- Job: pass 1.4 A at 110 V DC from a standing carbon brush to the coils of a turning magnetic chuck. One ring feeds the coils, an identical one takes the return.
- Inside: an insulating sleeve, 45.92 mm in diameter, on the chuck's spindle.
- Outside: a sprung brush of 8 x 8 mm, which touches the ring 27 mm from the axis.
- Heights from the brush's centre line: the coil lead leaves the sleeve through a 5 mm hole centred 11 mm above, and is soldered to the ring. The neighbouring rings' brushes run 25 mm above or below.
- Speed: 15 to 64 rpm.
- Surroundings: a closed, dry room, walled off from the oil bath round it, with some carbon dust.
- Quantity: 120 a year.

Carbon must run on this ring for years, and a lead must be soldered to it. Phosphor bronze suits both: it conducts, wears slowly under a brush and takes solder. At 120 a year the ring is turned, bored and parted off from bar.

The outside is 54 mm, where the brush meets it. The bore is 46 mm, which leaves 0.04 mm all round on the sleeve for a film of epoxy. Pressing would load the insulator for nothing, since the ring carries only brush friction. The wall of 4 mm leaves metal for wear, and its upper face, 3 mm wide between the chamfers, takes the soldered lead.

The width is 12 mm. The 8 mm brush then has 2 mm to spare on each side, and stays off the 0.5 mm chamfers. The ring's top lies 2.5 mm below the edge of the lead hole. At a pitch of 25 mm, 13 mm stays free between neighbouring rings, which parts them electrically and leaves room for the lead.

The part in build123d (millimetres):

```python
"""Slip ring. Its lower face lies on z = 0, and the brush's centre line at z = 6."""

from build123d import *

LEAD_IN = 0.5
SLIP_D = 54
SLIP_W = 12
INSULATOR = (36, 46)
CUT = Mode.SUBTRACT


def outline(points):
    """A face through (u, v) or (u, v, corner radius)."""
    with BuildSketch() as sketch:
        with BuildLine():
            Polyline(*[p[:2] for p in points], close=True)
        make_face()
        for u, v, r in (p for p in points if len(p) == 3 and p[2]):
            fillet(sketch.vertices().sort_by_distance((u, v, 0))[0], r)
    return sketch.sketch


def turned(profile, mode=Mode.ADD):
    """Revolves (r, z) about z."""
    revolve(Plane.XZ * outline(profile), Axis.Z, mode=mode)


def led_bore(d, z0, z1, ends=(1, 1)):
    """A bore about z, with a lead-in at the ends that are open."""
    r, (low, high) = d / 2, (LEAD_IN * end for end in ends)
    turned(list(dict.fromkeys([(0, z0), (r + low, z0), (r, z0 + low), (r, z1 - high), (r + high, z1), (0, z1)])), CUT)


def stepped(start, *steps, hole=0, edge=LEAD_IN, ends=(1, 1)):
    """A shaft along z from start; each step is (diameter, the z where it ends). Its free ends are chamfered."""
    points, z = [], start
    for d, end in steps:
        points, z = points + [(d / 2, z), (d / 2, end)], end
    (r0, _), (r1, _), (low, high) = points[0], points[-1], (edge * end for end in ends)
    turned(list(dict.fromkeys([(0, start), (r0 - low, start), (r0, start + low), *points[1:-1], (r1, z - high), (r1 - high, z), (0, z)])))
    if hole:
        led_bore(hole, start, z)


with BuildPart() as ring:
    stepped(0, (SLIP_D, SLIP_W), hole=INSULATOR[1])

result = ring.part
```
